The column carries a robot arm's base and shoulder drives and hides them. Datum: where the vertical base axis crosses the level shoulder axis.

- Base drive: seats facing down, 207 mm below. Body 90 mm, 18 mm deep; barrel 78 mm; twelve M3 on 84 mm; 3 mm dowel 42 mm to the right, seen from the front. It reaches 157 mm up.
- Shoulder drive: seats facing rear, 58 mm behind. Body 110 mm, 20 mm deep; barrel 94.5 mm; twelve M4 on 102 mm; 3 mm dowel 51 mm above its axis. Its plugs lie 77 mm forward of the seat, its end 93 mm.
- Turning neighbours: the foot, 106 mm across, 226 mm below; the upper arm, 120 mm across, 79 mm behind. Keep 1 mm clear. A greased felt ring, glued to the column's end, closes each gap: 92.5 to 96.5 mm across at the foot, 112.5 to 116.5 mm at the upper arm. For a gauge pin at each axis's zero, both neighbours have a groove in the rim, 3 mm wide and 1 mm deep, which the column must match: at the back of the foot's seam and at the bottom of the upper arm's.

Both drives are plugged in after fitting, and two M4 earth terminals must be reachable. A separate cover closes the access. Peak shoulder torque is 204 Nm. Dust and splashes. 300 a year.

Two round seats at right angles, joined by a smooth hollow body, suit a sand casting on one core; 300 a year wouldn't repay a die. Walls are 4.5 mm. The skin narrows to about 95 mm at the waist, where 204 Nm over a section modulus of 27,600 mm³ gives 7.4 MPa.

Each seat is a bore with an 11 mm deep ring behind its shoulder, tapped through for the drive's screws and reamed for its dowel. The casting ends 1 mm short of foot and upper arm, with a zero groove in each rim.

The front is open. The flat part of the seam lies 14 mm forward of the axis, so the shoulder drive's plugs, 19 mm forward, stand outside it. Below, the seam slopes out to the skin at 48°, which leaves the waist a closed tube. Six bosses take the cover's M3 screws. Two cast lugs, 8 mm thick with spot-faced seats, take the earth terminals. The seats and the seam are milled from four sides.

The part in CadQuery (millimetres):

```python
"""Column."""

import math
import cadquery as cq

SHOULDER = 328
WALL = 4.5  # castings
GAP = 1  # between two links
LEAD_IN = 0.5
PITCH = {3: 0.5}
SEAT_RING = 11  # depth of the casting's ring under the shoulder
DOWEL, SEAT_DOWEL = 3, 4.5  # across, and how far the motor housing's stands into the casting
LUG, LUG_SEAT, LUG_THICK = 11, 5, 8  # earth lugs in column and elbow: width, depth of the spot face under the cover's seam, thickness
# barrel: outside of the motor housing; skirt: how far the casting reaches over the gear
G25 = dict(outside=110, fixed_circle=102, screws=12, screw=4, skirt=20, barrel=94.5)
G20 = dict(outside=90, fixed_circle=84, screws=12, screw=3, skirt=18, barrel=78)
GEARS = {1: G20, 2: G25}
FOOT_HEIGHT = 102
COLUMN_SEAM = 106
BARREL_SEAM = 78  # where column and elbow meet the upper arm
COLUMN_ROWS = (
    (-225, 53, -225, -53, 53, 50, 2),
    (-180, 51, -180, -51, 51, 50, 2),
    (-132, 47, -132, -47, 47, 50, 2),
    (-100, 48, -88, -48, 47.5, 50, 2),
    (-80, 49, -46.5, -55, 52.5, 49, 2.3),
    (-70, 51, -7.5, -59, 57, 53, 2.3),
    (-64, 53.5, 29.5, -56.5, 60.5, 58, 2.2),
    (-61, 57.5, 55, -34, 60.5, 55, 2.1),
    (-60, 62, 61.5, -8, 60.5, 49, 2),
    (-60, 69, 60, 35, 60, 50, 2),
    (-60, 78, 60, 78, 60, 50, 2),
)
COVER_SCREW = 3
COVER_BOSS = 9.4
SEAMS = {1: COLUMN_SEAM, 2: 2 * COLUMN_ROWS[-1][4]}
MARK, MARK_DEPTH, MARK_LENGTH = 3, 1, 3  # a groove on both sides of each seam, in which a gauge pin lies at the axis's zero
SEAT = {
    1: cq.Plane((0, 0, FOOT_HEIGHT + GAP - SHOULDER + G20["skirt"]), (1, 0, 0), (0, 0, -1)),
    2: cq.Plane((0, BARREL_SEAM - G25["skirt"], 0), (1, 0, 0), (0, 1, 0)),
}
CLOCKING = {1: 0, 2: 270}  # of each drive in its seat

# The seam of the cover. The cover lies toward +z of the plane; beyond its x axis the seam rises by an angle to the skin.
OPENING = cq.Plane((0, -14, -56), (-1, 0, 0), (0, -1, 0))
OPENING_SIDE = cq.Plane((0, -14, -56), (0, 0, -1), (-1, 0, 0))
OPENING_RISE = 48
COVER_SCREWS = [(side * x, y) for x, y in ((40, -91), (53, -47), (47, -9)) for side in (1, -1)]
EARTH_LUGS = [(-45, -26), (45, -26)]


def polar(radius, angle):
    return radius * math.cos(math.radians(angle)), radius * math.sin(math.radians(angle))


def faired(rows, between=4):
    """Rows along the smooth curves that the control rows span."""
    beyond = lambda end, inner: [2 * a - b for a, b in zip(end, inner)]
    net, out = [beyond(rows[0], rows[1]), *rows, beyond(rows[-1], rows[-2])], []
    for k in range((len(rows) - 1) * between):
        first, t = k // between, k % between / between
        weights = ((1 - t) ** 3, 3 * t**3 - 6 * t**2 + 4, -3 * t**3 + 3 * t**2 + 3 * t + 1, t**3)
        out.append([sum(w * v for w, v in zip(weights, column)) / 6 for column in zip(*net[first:first + 4])])
    return [*out, list(rows[-1])]


def column_skin(wall=0):
    """The column's body through its sections, or the room a wall's thickness inside it."""
    rows, sections = faired(COLUMN_ROWS), []
    point = lambda z, y: cq.Vector(0, y, z)
    across = cq.Vector(1, 0, 0)
    for k, (a, a_y, b, b_y, half, widest, fullness) in enumerate(rows):
        inner, outer = point(a, a_y), point(b, b_y)
        middle, inward = inner + (outer - inner) * (widest / 100), (inner - outer).normalized()
        before, after = rows[max(k - 1, 0)], rows[min(k + 1, len(rows) - 1)]
        slant = lambda i: (point(*after[i:i + 2]) - point(*before[i:i + 2])).normalized().cross(inward).Length
        reach = {1: (inner - middle).Length - wall / slant(0), -1: (outer - middle).Length - wall / slant(2)}
        points = []
        for c, s in [polar(1, 360 * i / 32) for i in range(32)]:
            n = fullness if c < 0 else 2
            size = (abs(c) ** n + abs(s) ** n) ** (-1 / n)
            points.append(middle + inward * (reach[-1 if c < 0 else 1] * c * size) + across * ((half - wall) * s * size))
        sections.append([*points, points[0]])
    skin = cq.Face.makeSplineApprox(sections, tol=0.04, minDeg=3)
    ends = [
        cq.Face.makeFromWires(cq.Wire.assembleEdges([edge]))
        for edge in skin.Edges()
        if (edge.startPoint() - edge.endPoint()).Length < 0.001
    ]
    return cq.Workplane(obj=cq.Solid.makeSolid(cq.Shell.makeShell([skin, *ends])))


def spun(points):
    return cq.Workplane("XZ").polyline(points).close().revolve().val()


def blind_holes(plane, points, d, depth, drill, drill_depth):
    """Tapped or reamed holes with the drill's 140 degree point below them."""
    tip = -drill_depth - drill / 2 * math.tan(math.radians(20))
    tool = spun([(0, 0), (d / 2, 0), (d / 2, -depth), (drill / 2, -depth), (drill / 2, -drill_depth), (0, tip)])
    return cq.Workplane(plane).pushPoints(points).eachpoint(lambda loc: tool.moved(loc), True)


def seat_pad(axis):
    """The metal that a drive is seated in."""
    gear = GEARS[axis]
    return (
        cq.Workplane(SEAT[axis])
        .workplane(offset=-SEAT_RING)
        .circle(gear["outside"] / 2 + 5)
        .extrude(SEAT_RING + gear["skirt"] + 5)
    )


def seat_bore(axis):
    gear = GEARS[axis]
    inner, outer = (gear["barrel"] + 0.6) / 2, gear["outside"] / 2
    bottom, top = -SEAT_RING - 0.5, gear["skirt"]
    return spun([
        (0, bottom),
        (inner + LEAD_IN, bottom),
        (inner, bottom + LEAD_IN),
        (inner, -LEAD_IN),
        (inner + LEAD_IN, 0),
        (outer, 0),
        (outer, top - LEAD_IN),
        (outer + LEAD_IN, top),
        (0, top),
    ]).moved(SEAT[axis].location)


def zero_groove(axis):
    radius = SEAMS[axis] / 2 - MARK_DEPTH + MARK / 2
    side = -1 if axis == 1 else 1
    return (
        cq.Workplane(SEAT[axis])
        .workplane(offset=GEARS[axis]["skirt"] - MARK_LENGTH)
        .center(0, side * (radius + 10))
        .slot2D(20 + MARK, MARK, 90)
        .extrude(2 * MARK_LENGTH + GAP)
    )


def seat_screws(axis):
    gear = GEARS[axis]
    return (
        cq.Workplane(SEAT[axis])
        .polarArray(gear["fixed_circle"] / 2, 180 / gear["screws"], 360, gear["screws"])
        .circle(gear["screw"] / 2)
        .extrude(-SEAT_RING)
    )


def seat_dowel(axis):
    at = polar(GEARS[axis]["fixed_circle"] / 2, CLOCKING[axis])
    return blind_holes(SEAT[axis], [at], DOWEL, SEAT_DOWEL + 1, DOWEL - 0.2, SEAT_DOWEL + 2)


def cover_side():
    """All that lies on the cover's side of its seam."""
    y, z = polar(90, OPENING_RISE)
    return (
        cq.Workplane(OPENING_SIDE)
        .polyline([(-140, 0), (0, 0), (y, z), (y, 110), (-140, 110)])
        .close()
        .extrude(90, both=True)
    )


def bosses():
    return cq.Workplane(OPENING).workplane(offset=-12).pushPoints(COVER_SCREWS).circle(COVER_BOSS / 2).extrude(14)


def earth_lugs():
    return (
        cq.Workplane(OPENING)
        .workplane(offset=-LUG_SEAT - LUG_THICK)
        .pushPoints([(x + math.copysign(LUG / 2, x), y) for x, y in EARTH_LUGS])
        .slot2D(2 * LUG, LUG)
        .extrude(LUG_THICK + 1.5)
    )


def column_room():
    """The room that the sand core leaves in the column."""
    return column_skin(WALL).cut(seat_pad(1)).cut(seat_pad(2)).cut(earth_lugs()).cut(bosses())


def make_column():
    column = column_skin().cut(column_room()).cut(cover_side())
    for axis in (1, 2):
        column = (
            column.cut(seat_bore(axis))
            .cut(zero_groove(axis))
            .cut(seat_screws(axis))
            .cut(seat_dowel(axis))
        )
    pitch = PITCH[COVER_SCREW]
    cover_holes = blind_holes(OPENING, COVER_SCREWS, COVER_SCREW, 7, COVER_SCREW - pitch, 7 + 2 * pitch)
    # Spot faces and threads, which are masked against the paint.
    spot_faces = cq.Workplane(OPENING).pushPoints(EARTH_LUGS).circle(LUG / 2 + 1).extrude(-LUG_SEAT)
    threads = cq.Workplane(OPENING).workplane(offset=-LUG_SEAT).pushPoints(EARTH_LUGS).circle(2).extrude(-LUG_THICK)
    return column.cut(cover_holes).cut(spot_faces).cut(threads)


result = make_column()
```
